Each end of a pool cleaner's roller needs a toothed wheel that carries the roller on its axle and links it to the next one. The datum is the end face of the roller tube. The tube's bore is 54 mm, with four keys, 4 mm wide and 2.6 mm high, at 90 degrees. The tube is 60 mm outside and carries a rubber brush, a 64 mm sleeve with fins to 102 mm, which also ends at the datum. A T10 track, 26 mm wide and 90 pitches long, joins two equal wheels on axles 360 mm apart; it runs from 3.5 to 29.5 mm outside the datum. A flanged bush, 12 mm outside and 9 mm long under its flange, sits in the wheel's outer end with the flange's back at 30 mm, and turns on a 10 mm axle. The track pulls with 60 N in each run, and a jam puts up to 6.6 N m on the wheel. The roller's hollow must fill with pool water and empty again. 18,000 are used yearly.

The track's length leaves 900 - 720 = 180 mm for the two half turns, so the wheel has 18 teeth. Acetal keeps its size in water, slides well against the track and moulds accurate teeth.

A 30 mm spigot enters the tube. It is 52.4 mm across, and eight crush ribs bring it to 54.4 mm. An extruded bore of this size varies by some 0.2 mm either way, and in a wide one ribs of 54.08 mm would be 0.12 mm loose. At 54.4 mm there is 0.2 to 0.6 mm of press for them to take up. Four slots take the tube's keys; at 6.6 N m each key sees only some 65 N, so the torque need not rely on the press fit.

A 68 mm flange, 3 mm thick, stops the tube and keeps the track off the brush. The toothed part behind it is 27 mm wide, hollow, with a hub for the bush and three ribs across to carry the track's pull. That is 120 N in use; in a jam one run goes slack and the other pulls with up to 6.6 / 0.02865 = 230 N. On the 3 mm face round the 18 mm hub this is 230 / (3 x 18) = 4.3 N/mm2, little for acetal even without the ribs.

Six 7 mm holes in the outer face flood the roller. Four shallow grooves behind the flange let the air out as the roller turns.

CAD program (CadQuery, mm):

```python
"""Wheel."""

import math
import cadquery as cq

DRAFT = 0.6
ROOT_R = 1
WALL = 3
TUBE_BORE = 54
TUBE_KEYS = 4
FLANGE_D, FLANGE_T, WHEEL_W, WHEEL_TEETH = 68, 3, 27, 18
SPIGOT_D, SPIGOT_L, SPIGOT_RIBS, SPIGOT_PRESS = 52.4, 30, 8, 0.4  # crush ribs hold each wheel square in its tube, whose bore varies by 0.2 either way
SPIGOT_ROOT = 0.6  # its fillet stays inside the tube's bore
FLOOD_D, FLOOD_R, FLOOD_HOLES, VENT_W, VENT_H = 7, 14.5, 6, 14, 1.5  # the rollers flood through the wheels' faces, and vent behind the flanges
TRACK_PITCH = 10
BUSH_L = 9


def slope(degrees):
    return math.tan(math.radians(degrees))


def slab(length, width, z0, z1, draft=DRAFT):
    """A rib, pad or pocket with draft."""
    height = abs(z1 - z0)
    inset = height * slope(draft)
    plane = cq.Plane((0, 0, z0), (1, 0, 0), (0, -1 if z1 > z0 else 1, 0))
    return cq.Workplane(plane).wedge(
        length, height, width, inset, inset, length - inset, width - inset, centered=(True, False, True)
    )


def turned(points):
    """A solid of revolution about z, from (radius, z) corners."""
    return cq.Workplane("XZ").polyline(points).close().revolve(360, (0, 0, 0), (0, 1, 0))


def spin(part, angle):
    return part.rotate((0, 0, 0), (0, 0, 1), angle)


def pitch_radius(teeth, pitch):
    return teeth * pitch / (2 * math.pi)


WHEEL_R = pitch_radius(WHEEL_TEETH, TRACK_PITCH)

tip, top, spigot, press = WHEEL_R - 0.9, FLANGE_T + WHEEL_W, SPIGOT_D / 2, (TUBE_BORE + SPIGOT_PRESS) / 2

teeth = (
    cq.Sketch()
    .circle(tip + 0.1)
    .parray(tip, 90, 360, WHEEL_TEETH)
    .polygon([(-2.5, -1.7), (1, -3.2), (1, 3.2), (-2.5, 1.7), (-2.5, -1.7)], mode="s")
    .reset()
    .clean()
)

sections = []
for z, crest, half in ((0, press, 3), (4 - SPIGOT_L, press, 1.2), (1.5 - SPIGOT_L, spigot - 0.3, 1)):
    corners = [(spigot - 0.8, -half), (crest, -half / 12), (crest, half / 12), (spigot - 0.8, half)]
    sections.append(cq.Wire.makePolygon([cq.Vector(x, y, z) for x, y in corners], close=True))
rib = cq.Workplane(obj=cq.Solid.makeLoft(sections, True))

vent_r = FLANGE_D / 2 + 1
vent_half = vent_r * math.tan(VENT_W / spigot / 2)
vent_core = (
    turned([(0, -1), (spigot + 0.05, -1), (spigot + 0.1, VENT_H), (FLANGE_D, VENT_H), (FLANGE_D, FLANGE_T), (0, FLANGE_T)])
    .edges(cq.selectors.RadiusNthSelector(1))
    .fillet(SPIGOT_ROOT)
)
vent = (
    cq.Workplane("XY", origin=(0, 0, -1))
    .polyline([(0, 0), (vent_r, -vent_half), (vent_r, vent_half)])
    .close()
    .extrude(VENT_H + 1)
    .cut(vent_core)
)

# spigot and flange
wheel = (
    turned([
        (0, -SPIGOT_L), (spigot - 1, -SPIGOT_L), (spigot - 0.3, 1.5 - SPIGOT_L), (spigot, 0),
        (FLANGE_D / 2, 0), (FLANGE_D / 2, FLANGE_T), (0, FLANGE_T),
    ])
    .edges(cq.selectors.RadiusNthSelector(2))
    .fillet(SPIGOT_ROOT)
)
wheel = wheel.union(cq.Workplane("XY", origin=(0, 0, FLANGE_T)).placeSketch(teeth).extrude(WHEEL_W, taper=0.5))
wheel = wheel.cut(turned([
    (0, -SPIGOT_L), (spigot - 2.6, -SPIGOT_L), (spigot - 2.9, 0),
    (tip - 4.5, FLANGE_T), (tip - 4.75, top - WALL), (0, top - WALL),
]))

# hub and its ribs
hub = turned([
    (0, top - WALL), (9, top - WALL), (9 - (BUSH_L - WALL) * slope(DRAFT), top - BUSH_L), (0, top - BUSH_L),
])
for turn in (0, 60, 120):
    hub = hub.union(spin(slab(2 * tip - 8, 1.9, top - WALL, top - BUSH_L + 0.5), turn))
wheel = wheel.union(spin(hub, 30))
wheel = wheel.edges(
    cq.selectors.BoxSelector((-FLANGE_D, -FLANGE_D, top - BUSH_L + 1), (FLANGE_D, FLANGE_D, top - WALL + 1))
).fillet(ROOT_R)

for i in range(TUBE_KEYS):
    wheel = wheel.cut(spin(vent, 45 + i * 360 / TUBE_KEYS))
for i in range(SPIGOT_RIBS):
    wheel = wheel.union(spin(rib, (i + 0.5) * 360 / SPIGOT_RIBS))

key = slab(12, 4.7, -SPIGOT_L, 0).translate((spigot, 0, 0))  # for the tube's keys
for i in range(TUBE_KEYS):
    wheel = wheel.cut(spin(key, 45 + i * 360 / TUBE_KEYS))

wheel = wheel.cut(
    cq.Workplane("XY", origin=(0, 0, top))
    .polarArray(FLOOD_R, 0, 360, FLOOD_HOLES)
    .circle(FLOOD_D / 2)
    .extrude(-WALL)
)
wheel = wheel.cut(turned([(0, top), (6.5, top), (6, top - 0.5), (6, top - BUSH_L), (0, top - BUSH_L)]))  # seat of a 10 x 12 bush

result = wheel
```
